- Four of these hold a robot's motor and reducer above its bearing housing, leaving an open cage round the turning parts.
- They join two plates whose facing sides are 183 mm apart, at 45° to the plates' axes on a 152 mm circle.
- Each plate has a 10 mm recess, 3.5 mm deep, with a 6.6 mm hole through its floor for an M6 screw.
- Turning parts and sensors fill the cage out to 67 mm radius; cables are tied to the outside.
- The four together react 45 N m of drive torque at its peak.
- The plates must stay parallel, since a coupling joins shafts across the gap.
- Clean indoor air.
- Yearly need: 240.

The torque tries to twist one plate against the other. Each post takes 45 / (4 x 0.076) = 148 N sideways and bends like a beam held at both ends. The moment is 148 x 91.5 = 13.5 N m, which a 16 mm round carries at 34 MPa. The same diameter keeps outside the 67 mm radius.

Stainless 303 turns easily and needs no coating. The outside stays as bought ground bar, so only the ends are machined.

Each end has a 10 mm spigot, 3 mm long, that finds the plate's recess. Round it, the shoulder bears flat on the plate. An M6 thread, 20 mm deep, pulls that shoulder tight.

Parallel plates depend on equal lengths more than on an exact length, so all four posts are faced to one stop at 183 mm between shoulders.

CAD program (FreeCAD, mm):

```python
"""Post."""

from math import radians, tan
import FreeCAD as App
import Part
from FreeCAD import Vector

EDGE = 0.5  # lead-in on bores, spigots and shaft ends
SLIP = 0.04  # comes off the shaft of a sliding fit
POST_D = 16
POST_L = 183
POST_PILOT_D, POST_PILOT_L = 10, 3
Y = Vector(0, 1, 0)
PITCH = {2: 0.4, 2.5: 0.45, 3: 0.5, 4: 0.7, 5: 0.8, 6: 1, 8: 1.25}
DRILL_ANGLE = 140


def chamfered(profile):
    """The corners (radius, y) of a turned section that is given as (diameter, y) or (diameter, y, chamfer)."""
    spots, corners = [Vector(p[0] / 2, p[1], 0) for p in profile], []
    for k, (spot, row) in enumerate(zip(spots, profile)):
        beside = (spots[k - 1], spots[(k + 1) % len(spots)])
        corners += [spot + (other - spot).normalize() * row[2] for other in beside] if len(row) > 2 else [spot]
    return corners


def section(profile):
    corners = chamfered(profile)
    return Part.Face(Part.makePolygon(corners + corners[:1]))


def turned(profile):
    return section(profile).revolve(Vector(0, 0, 0), Y, 360)


def tapped(size, at, along, thread):
    pitch = PITCH[size]
    d, depth = round(size - pitch, 2), thread + 3 * pitch
    point = d / 2 / tan(radians(DRILL_ANGLE / 2))
    tool = turned([(0, 0), (size, 0), (size, thread), (d, thread), (d, depth), (0, depth + point)])
    tool.Placement = App.Placement(at, App.Rotation(Y, along))
    return tool


POST = [(0, -POST_PILOT_L), (POST_PILOT_D - SLIP, -POST_PILOT_L, EDGE), (POST_PILOT_D - SLIP, 0), (POST_D, 0, 0.3), (POST_D, POST_L, 0.3),
        (POST_PILOT_D - SLIP, POST_L), (POST_PILOT_D - SLIP, POST_L + POST_PILOT_L, EDGE), (0, POST_L + POST_PILOT_L)]
POST_HOLES = [tapped(6, Vector(0, -POST_PILOT_L, 0), Y, 20), tapped(6, Vector(0, POST_L + POST_PILOT_L, 0), -Y, 20)]

result = turned(POST).cut(POST_HOLES)
Part.show(result)
```
